- Two of these rails span a machine frame, front and rear. They carry a tray and, through it, a spinning unit on four rubber mounts.
- Ends: against the flat inner faces of 304 uprights, 375 mm apart and 50 mm deep.
- Top: flat, under a 6 mm plastic tray.
- Mounts: two per rail, 100 mm either side of the middle and 16 mm off the uprights' centre line, toward the other rail.
- An M8 bolt enters each mount from below, through a 304 sleeve of 20 mm outside diameter and 25 mm length. The sleeve's ends are flush with the rail's top and underside.
- Worst case, an unbalanced rotor at top speed: 1,700 N down on one mount while the other lifts with 1,200 N.
- Yearly need: 400.

The sleeves are 25 mm long and the uprights 50 mm deep, which leads to 50 x 25 x 2 tube laid flat. It is 304, to be welded to uprights and sleeves, and sawn square to 375 mm.

Two holes of 20.2 mm go through top and bottom, with 0.2 mm of play for the sleeves. Their centres lie only 9 mm from the side face, so each hole also cuts through that side wall and reaches 1.1 mm past its face. The welded sleeve fills the gap and stands 1 mm proud.

That is the weakest section. The support on the loaded side takes 1,700 × 287.5/375 − 1,200 × 87.5/375 = 1,023 N. At the mount, 87.5 mm away, this gives 90 N m. On the 1,400 mm³ left beside the hole, without counting the sleeve, that is about 65 MPa.

The front and rear rails are the same piece, one turned round.

The part in OpenSCAD (millimetres):

```openscad
// Tray rail.

$fn = 96;

TUBE_W = 50;
TUBE_H = 25;
TUBE_R = 3;
TUBE_WALL = 2;
FRAME_X = 212.5;
POST_Y0 = 162;
RAIL_SLEEVE = [20, 3.5];
MOUNT_X = 100;
MOUNT_YS = [203, 591];
SIDES = [-1, 1];

INNER_X = FRAME_X - TUBE_H;
POST_Y = POST_Y0 + TUBE_W / 2;

eps = 0.01;

module rounded_rectangle(w, h, r) {
    offset(r = r)
        square([w - 2 * r, h - 2 * r], center = true);
}

// Rectangular tube along z.
module frame_tube(length, wide = TUBE_W) {
    linear_extrude(height = length)
        difference() {
            rounded_rectangle(wide, TUBE_H, TUBE_R);
            rounded_rectangle(wide - 2 * TUBE_WALL, TUBE_H - 2 * TUBE_WALL, TUBE_R - TUBE_WALL);
        }
}

difference() {
    frame_tube(2 * INNER_X);

    // Sleeve holes across the tube, which also break through its +x side.
    for (s = SIDES)
        translate([MOUNT_YS[0] - POST_Y, 0, INNER_X + s * MOUNT_X])
            rotate([90, 0, 0])
                cylinder(d = RAIL_SLEEVE[0] + 0.2, h = TUBE_H + 2 * eps, center = true);
}
```
